Eight motor coils have to be linked into two phases of four and brought to one socket. Design the piece that does it. Phase current is 1.0 A.

Measure from the shaft axis, with the socket toward −y. The poles stand every 45°, starting on +x. Each coil's two 0.25 mm wires come down 10.75 mm out, 3.25 mm either side of the pole's centre line. The socket has four 0.5 mm pins in a row at y = −10.75, 1.5 mm apart and centred on x = 0. Its body is 7.5 mm wide, lies against the piece's underside from y = −9.25 to −15.25 and reaches out through a 10 mm opening.

The piece rests on the rims of a plastic former. Two tabs there, on +x and −x, are 2 mm wide, start 11.35 mm out and stand 0.8 mm high. Around it is an octagonal room 24.5 mm across flats, and inside it a boss of 17.1 mm diameter. It gets warm from the windings. 4,000 a year.

Sixteen wire ends and four pins in a narrow ring call for a circuit board. It is 0.8 mm FR4, etched and routed, with phase A's links on one side and phase B's on the other.

The outline is an octagon 23.8 mm across flats with a 17.6 mm bore. That leaves about 0.35 mm to the room outside and 0.25 mm to the boss. Two notches 2.6 mm wide drop over the former's tabs, so the board sits with its holes beside the poles. Corners are rounded to 0.5 mm for the router. Routing holds only about ±0.1 mm, and with notch floors 11.3 mm from the axis the rounded corners would clear the tabs by less than 0.01 mm. The floors are therefore at 11.15 mm, which leaves 0.2 mm at the floors and 0.14 mm at the corners.

The coil holes are 0.5 mm, 3.7 mm either side of each pole line except at the −y pole. This is just outside the coil's flank, so the wire comes down past the coil to its pad. The pin holes are 0.7 mm. An 8 mm tongue runs out to y = −14 and carries the socket.

At the −y pole, the socket would cover two holes so placed. Its body reaches x = ±3.75 and the holes would span 3.45 to 3.95, so only 0.2 mm would stay open for a 0.25 mm wire, and the joint couldn't be soldered from below. This pole's two holes are therefore at x = ±4.3, y = −10.9, and their wires are led about 1 mm aside to reach them. There they are 0.3 mm clear of the body, 0.47 mm from the next coils' holes and 0.2 mm inside the former's outer rim.

The model, in CadQuery:

```python
"""Junction board."""

import math

import cadquery as cq

FRAME = 28
POLES = 8
YOKE = 12.1  # from the axis to the back of the slots
FORMER_WALL = 0.7
TAB_W = 2
TAB_NOTCH_W = 2.6
TAB_PLAY = 0.25  # the former's own play takes 0.05 of it; the rest lets the notches' routed corners clear the tabs
ROUTER_R = 0.5
JUNCTION_AF, JUNCTION_BORE, JUNCTION_T, JUNCTION_TONGUE_W = 23.8, 17.6, 0.8, 8
PAD_LINE, COIL_PAD, LEAD_PITCH = 10.75, 3.7, 1.5  # solder pads: from the axis, beside a pole, between the socket's pins
COIL_HOLE, LEAD_HOLE = 0.5, 0.7
LEAD_PADS = [((k - 1.5) * LEAD_PITCH, -PAD_LINE) for k in range(4)]
SOCKET_COIL_PADS = [(-4.3, -10.9), (4.3, -10.9)]  # the coil on -y has its pads farther out, clear of the socket's body


def octagon(across_flats, thickness):
    return (
        cq.Workplane("XY")
        .polygon(POLES, across_flats / math.cos(math.pi / POLES))
        .extrude(thickness)
        .rotate((0, 0, 0), (0, 0, 1), 180 / POLES)
    )


def junction_blank():
    """Its tongue carries the motor's socket out through the rear cap."""
    tongue = (
        cq.Workplane("XY")
        .box(JUNCTION_TONGUE_W, FRAME / 2, JUNCTION_T, centered=(True, False, False))
        .translate((0, -FRAME / 2, 0))
    )
    notch = (
        cq.Workplane("XY")
        .box(TAB_W, TAB_NOTCH_W, JUNCTION_T, centered=(False, True, False))
        .edges("|Z")
        .fillet(ROUTER_R)
        .translate((YOKE - FORMER_WALL - TAB_PLAY, 0, 0))
    )
    return (
        octagon(JUNCTION_AF, JUNCTION_T)
        .union(tongue)
        .edges("|Z")
        .fillet(ROUTER_R)
        .cut(cq.Workplane("XY").circle(JUNCTION_BORE / 2).extrude(JUNCTION_T))
        .cut(notch)
        .cut(notch.rotate((0, 0, 0), (0, 0, 1), 180))
    )


def coil_pads():
    pads = []
    for k in range(-1, POLES - 2):  # every pole but the one on -y
        a = 2 * math.pi * k / POLES
        for side in (-COIL_PAD, COIL_PAD):
            pads.append((
                PAD_LINE * math.cos(a) - side * math.sin(a),
                PAD_LINE * math.sin(a) + side * math.cos(a),
            ))
    return pads


board = (
    junction_blank()
    .faces(">Z")
    .workplane(origin=(0, 0, 0))
    .pushPoints(coil_pads() + SOCKET_COIL_PADS)
    .hole(COIL_HOLE)
    .faces(">Z")
    .workplane(origin=(0, 0, 0))
    .pushPoints(LEAD_PADS)
    .hole(LEAD_HOLE)
)

result = board
```
